A robot's shoulder drive lies in a metal ring whose outer side is open for assembly. This cover closes it. Origin on the drive's axis, which runs along y; x outward, z up.

- Drive housing: 62 mm across. Small screws sit in its rim at y = 18 and must stay free.
- Metal ring: 78 mm across, from y = −25 to 25. It ends on a flat that faces outward and 30° up, 8 mm behind the axis. The cover continues its outer surface.
- Metal stem: runs from the ring toward the robot's body. Its top is 49 mm above the drive's axis at x = −20 and 61 mm at x = −48; within 52 mm of the axis it is no wider than the ring. The flat cuts it too, and the cover continues its top, to about x = −43.
- A metal sleeve, 66.6 mm across, goes all round from y = −32 to −21.
- Fork cheeks of 43 mm radius turn past at y = ±26, and the fork's base 40.5 mm below the axis.
- It goes on and comes off without tools, and carries no load.
- 300 a year, indoors.

The flat lies 8 mm behind the axis, so a cover that reaches it wraps the housing by 15° more than half a turn at each end. I use that as the catch. The mouth is 60 mm wide against a 62 mm housing, so the cover opens by 2 mm as it is pushed on and then springs shut.

PA12 bends that far, and powder printing makes the curved shell without a mould, which 300 a year would hardly repay.

Two inner ribs, about 4 mm wide, grip the housing at y = −19 and y = 13. Between them the skin is 2.4 mm and free to flex, but for a narrow strip where the stem rises from the ring, which thickens to about 8 mm. Behind y = 15 the bore opens to 64.6 mm and stands clear of the rim's screws; in front it steps out to 69 mm over the metal sleeve. The cover leaves 0.2 mm to the ring's flat and 1 mm to each fork cheek. It is painted to match.

CAD program (FreeCAD, mm):

```python
"""Left shoulder cover."""

import math
import FreeCAD as App
import Part
from FreeCAD import Vector

SHOULDER_REACH = 66
SHOULDER_DROP = 25
HOUSING_FACE = -0.5
BEARING_TOP = -2
PLATE_T = 1.5

# The sizes of the small joint module, and the levels that follow from them
MODULE_D = 62
FACES = {"First": 3, "Second": 7}
CARRIER_T = 2
PLAY = 0.5
ROOM = 21
RACE_T = 5
FLANGE = 3
CARRIER_BACK = BEARING_TOP - RACE_T - 1
STAGE_2 = CARRIER_BACK - PLAY - FACES["Second"]  # underside of the output planets
CARRIER = STAGE_2 - PLAY - CARRIER_T
STAGE_1 = CARRIER - PLAY - FACES["First"]
FRONT_PLATE = STAGE_1 - PLAY
REAR_PLATE = FRONT_PLATE - PLATE_T - ROOM
LINK_FACE = HOUSING_FACE + FLANGE + 1  # where the driven link begins, round its boss

PLASTIC_WALL = 2.4
GAP = 1
SHOULDER_RING_D = 78
Y = Vector(0, 1, 0)
FAR = 500


def drum(d, y0, y1):
    """A cylinder along Y, with its seam on the -X side, away from the cover."""
    return Part.makeCylinder(d / 2, y1 - y0, Vector(0, y1, 0), -Y)


def block(xs, ys, zs):
    return Part.makeBox(xs[1] - xs[0], ys[1] - ys[0], zs[1] - zs[0], Vector(xs[0], ys[0], zs[0]))


SLEEVE_WALL = 2.3
ARM_SLOT = 26
SNAP_ANGLE = 15
ARM_FACE = 29.5
SHOULDER_COVER_TILT, SHOULDER_COVER_FROM = 30, -21


def oval(x, y0, y1, z0, z1, n, count=24, start=120):
    """A closed curve round one section across X, through points from an angle on."""
    points = []
    for k in range(count):
        angle = math.radians(360 * (k + 0.5) / count + start)
        u, v = math.cos(angle), math.sin(angle)
        size = (abs(u) ** n + abs(v) ** n) ** (1 / n)
        points.append(Vector(x, (y0 + y1 + (y1 - y0) * u / size) / 2, (z0 + z1 + (z1 - z0) * v / size) / 2))
    curve = Part.BSplineCurve()
    curve.interpolate(Points=points, PeriodicFlag=True, Parameters=[float(k) for k in range(count + 1)])
    curve.setOrigin(11)  # the seam runs along the underside
    return Part.Wire(curve.toShape())


def even(rows, count):
    """Rows at even steps, on curves that pass through the given ones and never overshoot them."""
    steps = [math.hypot(b[0] - a[0], max(abs(v - u) for u, v in zip(a[1:5], b[1:5]))) for a, b in zip(rows, rows[1:])]
    rates = [[(v - u) / h for u, v in zip(a, b)] for a, b, h in zip(rows, rows[1:], steps)]
    slopes = [rates[0], *([2 * p * q / (p + q) if p * q > 0 else 0 for p, q in zip(a, b)] for a, b in zip(rates, rates[1:])), rates[-1]]
    out = []
    for i in range(count):
        s, k = i * sum(steps) / (count - 1), 0
        while k < len(steps) - 1 and s > steps[k]:
            s, k = s - steps[k], k + 1
        t, h = s / steps[k], steps[k]
        out.append([(1 + 2 * t) * (1 - t) ** 2 * a + t * (1 - t) ** 2 * h * p + t * t * (3 - 2 * t) * b + t * t * (t - 1) * h * q
                    for a, b, p, q in zip(rows[k], rows[k + 1], slopes[k], slopes[k + 1])])
    return out


def body(rows, wall=0):
    """A smooth solid along X through the rows; with a wall, the room inside it."""
    rows = [(x, -y, y, z0, z1, n) for x, y, z0, z1, n in rows]
    if wall:
        near = [(rows[max(k - 1, 0)], rows[min(k + 1, len(rows) - 1)]) for k in range(len(rows))]
        rows = [(r[0], *(r[i] + wall * min(2.2, math.hypot(1, (b[i] - a[i]) / (b[0] - a[0]))) * (1 if i % 2 else -1) for i in range(1, 5)), r[5])
                for r, (a, b) in zip(rows, near)]
    return Part.makeLoft([oval(*r) for r in even(rows, 2 * len(rows))], True, False, False, 8)


def shoulder_stem(wall=0):
    face = LINK_FACE - SHOULDER_REACH
    return body([(face, 39, SHOULDER_DROP - 39, SHOULDER_DROP + 39, 2), (-48, 38, -15, 61, 2.2), (-20, 33, -27, 49, 3), (8, 31, -34, 36, 4)], wall)


def shoulder_link_skin():
    """The outside of the ring and its stem, with the cover's part still on. Y is the drive's axis, and X points outward."""
    half = ARM_SLOT - GAP
    sides = [Part.makeCone(52, 58, 45 - half, way * half, way) for way in (Y, -Y)]
    return shoulder_stem().cut(sides).fuse(drum(SHOULDER_RING_D, -half, half))


def cover_side(start, tilt=0, gap=0):
    """The outer part of a ring, which is a cover so that a driver reaches the screws behind it."""
    side = block((gap - MODULE_D / 2 * math.sin(math.radians(SNAP_ANGLE)), 90), (start + gap, 90), (-90, 90))
    side.Placement = App.Placement(Vector(), App.Rotation(Y, -tilt)).multiply(side.Placement)
    return side


def make_shoulder_cover():
    rib = -ARM_FACE - REAR_PLATE
    cover = shoulder_link_skin().common(cover_side(-90, SHOULDER_COVER_TILT, 0.2))
    for tool in (drum(MODULE_D, -FAR, FAR),
                 drum(MODULE_D + 2 * SLEEVE_WALL + 2.4, -FAR, SHOULDER_COVER_FROM + 0.3),
                 drum(SHOULDER_RING_D - 2 * PLASTIC_WALL, SHOULDER_COVER_FROM + 4, rib - 4),
                 drum(MODULE_D + 2.6, rib, FAR)):
        cover = cover.cut(tool)
    room = shoulder_stem(PLASTIC_WALL).common(block((-FAR, -9), (SHOULDER_COVER_FROM + 4, rib - 4), (0, FAR)))
    return cover.cut(room).removeSplitter()


result = make_shoulder_cover()
Part.show(result)
```
